Behind a servo motor's winding, live leads pass close to a spinning brake disc. Design the barrier between them.

Take the rear face of the potted winding as zero. The disc is 96 mm across, runs from 4 to 8 mm behind it and turns at up to 3,500 rpm. The brake's fixed body, also 96 mm, follows from 8.3 mm. Its own leads come out at 27 mm, so stay short of 26. The housing's bore is 116 mm.

Three 2.2 mm phase leads leave the winding at 53 mm radius, side by side, 16° to one side of the top. Two 1.2 mm sensor leads leave 16° to the other side. All run rearward for 11 mm, then turn up to sockets 14.5 mm to either side of the middle, and must not shake loose on a robot. The bus is 560 V DC and the space gets warm, near 100 °C. 500 a year.

A short insulating tube does the job. Phenolic laminate insulates at 560 V and keeps its shape at 100 °C. It comes as wound tube, so there is no core to bore out and no mould to buy. Turning the thin wall beside the flange still cuts away over two thirds of the blank, which is bearable at 500 a year.

The bore is 98 mm, 1 mm clear of the disc all round. The wall is 1.5 mm, which leaves the leads at 53 mm radius room above it. The tube is 25 mm long and covers the disc completely.

A flange 5 mm thick and 115.9 mm across centres it in the housing, with a film of adhesive to hold it. Two notches, round cuts 14.5 mm in diameter centred on a 116 mm circle, let the leads through and keep them from wandering round the bore. They stop 0.25 mm above the tube's outside, so the barrier itself stays whole. By themselves they don't grip the phase leads, which would have 0.5 to 4 mm of play and could chafe on the cut edges. So once the leads lie in place, clear of the edges, both notches are filled with a neutral-cure silicone paste for electronics. It stays flexible, doesn't attack copper and is good for 180 °C. It sets before the brake goes in, so none gets on the disc.

CAD program (OpenSCAD, mm):

```openscad
// Lead guard.

$fn = 360;

RUN = 0.1;  // play of the flange in the housing's bore, on the diameter
EDGE = 0.5;  // chamfer on edges
CARRIER_SPIGOT_D = 116;
GUARD_BORE = 98;
GUARD_D = 101;
GUARD_L = 25;
GUARD_FLANGE_AT = 4;
GUARD_FLANGE_T = 5;
GUARD_NOTCH_D = 14.5;
GUARD_EDGE = 0.3;  // chamfer on the outer edges of the thin ends
SOCKET_Y = 14.5;

LEAD_R = 53;
LEAD_ANGLES = [for (side = [1, -1]) acos(side * SOCKET_Y / LEAD_R)];

eps = 0.01;

module lead_guard_profile() {
    bore = GUARD_BORE / 2;
    outside = GUARD_D / 2;
    flange = (CARRIER_SPIGOT_D - RUN) / 2;
    rear = GUARD_FLANGE_AT + GUARD_FLANGE_T;

    polygon([
        [bore, 0],
        [outside - GUARD_EDGE, 0],
        [outside, GUARD_EDGE],
        [outside, GUARD_FLANGE_AT],
        [flange - EDGE, GUARD_FLANGE_AT],
        [flange, GUARD_FLANGE_AT + EDGE],
        [flange, rear - EDGE],
        [flange - EDGE, rear],
        [outside, rear],
        [outside, GUARD_L - GUARD_EDGE],
        [outside - GUARD_EDGE, GUARD_L],
        [bore + EDGE, GUARD_L],
        [bore, GUARD_L - EDGE]
    ]);
}

module guard() {
    difference() {
        rotate_extrude() lead_guard_profile();

        // these let the winding's leads through and keep them from wandering round the bore; silicone then fills them and holds the leads
        for (a = LEAD_ANGLES)
            rotate([0, 0, a])
                translate([CARRIER_SPIGOT_D / 2, 0, -eps])
                    cylinder(d = GUARD_NOTCH_D, h = GUARD_L + 2 * eps);
    }
}

guard();
```
